In a robot's linkage, forks hold 50 mm pivot pins. At one end of each pin a cover must keep it from sliding and turning. Three are used per robot, 600 a year.

- The fork's ear has a flat outer face, at least 118 mm across, with a 62 mm bore. The pin's end lies flush with that face, inside a sleeve that fills the bore.
- The ear has four M6 threads on a 76 mm circle.
- The pin has an M12 thread on its axis and a 6 mm dowel hole 18.5 mm off it.
- The M12 screw also clamps the pin's bearings.
- Nothing may stick out to catch hoses or bags.

Nothing may stand proud, so every screw is countersunk, and that sets the thickness. The M12 head needs 6.7 mm, and a 10 mm disc leaves 3.3 mm of steel under it.

The M6 screws sit on a 38 mm radius. Their heads, 13.4 mm across, then lie just outside the ear's 62 mm bore and 3 mm inside the rim of a 96 mm disc. The screws hold the disc to the ear, and a dowel through the reamed 6 mm hole stops the pin from turning. The M12 alone would hold it only by friction and could work loose as the link rocks.

The disc is turned from C45 bar and parted off, with a 3 mm bevel round its outer edge. The off-centre holes follow in a jig, and it is painted.

The model, in OpenSCAD:

```openscad
// Fixed keeper.

$fn = 192;

KEEPER_D = 96;
KEEPER_T = 10;
KEEPER_CIRCLE = 76;
KEEPER_SCREWS = 4;
KEEPER_DOWEL = [18.5, 0];
SCREW_D = 6;
CLEAR = 6.6;
DOWEL_D = 6;
eps = 0.01;

module circle_of(d, count, start = 0) {
    for (k = [0 : count - 1])
        rotate([0, 0, start + 360 * k / count])
            translate([d / 2, 0, 0])
                children();
}

// A hole right through the keeper.
module drilled(d) {
    translate([0, 0, -1])
        cylinder(d = d, h = KEEPER_T + 2);
}

// The countersink for an ISO 10642 screw.
module sunk(d) {
    r = 1.12 * d;
    translate([0, 0, KEEPER_T - r])
        cylinder(r1 = 0, r2 = r + eps, h = r + eps);
}

module keeper() {
    rotate_extrude()
        polygon([
            [KEEPER_D / 2 - 0.5, 0],
            [KEEPER_D / 2, 0.5],
            [KEEPER_D / 2, KEEPER_T - 3],
            [KEEPER_D / 2 - 3, KEEPER_T],
            [13.45, KEEPER_T],
            [6.75, KEEPER_T - 6.7],
            [6.75, 0]
        ]);
}

difference() {
    keeper();

    circle_of(KEEPER_CIRCLE, KEEPER_SCREWS, 45) {
        drilled(CLEAR);
        sunk(SCREW_D);
    }

    translate(KEEPER_DOWEL)
        drilled(DOWEL_D);
}
```
